A hospital trolley has a drawer on two ball slides, and each slide needs a level rail to hang on. The rail bridges the 333 mm between a front and a rear post, both 20 mm square. Its inner face carries the slide and its outer face backs the side panel; the two faces are 20 mm apart.

Measured back from the front post's rear face, the slide's 4.3 mm fixing holes lie at 34.5, 162.5 and 258.5 mm, all at the slide's mid-height. The slide's steel is 1.2 mm thick there. Drawer and contents weigh about 47 N, shared by two rails, and with the drawer pulled out 210 mm the front fixing sees about 35 N. The trolley is wiped with disinfectant. We need 40 rails a year.

The load hardly matters. With 35 N close to one end, the bending moment is about 1.1 N m, and a 20 x 20 x 1 mm square tube sees under 3 MPa. The tube is chosen because it fills the 20 mm between slide and panel with two flat faces. Its thin wall welds well to posts of the same section. Stainless 304 takes the disinfectant without paint.

It is sawn square to 333 mm and drilled, which needs no tooling. The three holes are 4.1 mm, for 4 mm blind rivets, and go through the inner wall only, so the outer face stays whole behind the panel. A rivet grips 1.2 + 1 = 2.2 mm, and its blind end has the hollow of the tube to form in. The same holes let hot air out while the ends are welded shut, so no separate vent is needed.

The part in FreeCAD (millimetres):

```python
"""Runner rail. The origin is the middle of the tube: x runs forward, to the front post's rear face at x = 166.5, and z points to the slide."""

import FreeCAD as App
import Part
from FreeCAD import Vector

DEPTH = 375
SHEET = 1
TUBE, TUBE_R = 20, 2
FRAME_WALL = 1
FRONT_Y = -DEPTH / 2
FRAME_D = DEPTH - 2 * SHEET
SIDE_RAIL_L = FRAME_D - 2 * TUBE
FRAME_Y = FRONT_Y + FRAME_D / 2
SLIDE_Y = -170
SLIDE_CX = (37, 165, 261)
RIVET_HOLE = 4.1


def rounded_bar(length, size, radius):
    bar = Part.makeBox(length, size, size, Vector(-length / 2, -size / 2, -size / 2))
    return bar.makeFillet(radius, [e for e in bar.Edges if e.BoundBox.XLength > length / 2])


def square_tube(length, wall):
    outer = rounded_bar(length, TUBE, TUBE_R)
    inner = rounded_bar(length, TUBE - 2 * wall, TUBE_R - wall)
    return outer.cut(inner)


RUNNER_HOLES = [FRAME_Y - SLIDE_Y - back for back in SLIDE_CX]

rail = square_tube(SIDE_RAIL_L, FRAME_WALL)
for x in RUNNER_HOLES:
    rail = rail.cut(Part.makeCylinder(RIVET_HOLE / 2, TUBE / 2, Vector(x, 0, 0)))

result = rail
Part.show(result)
```
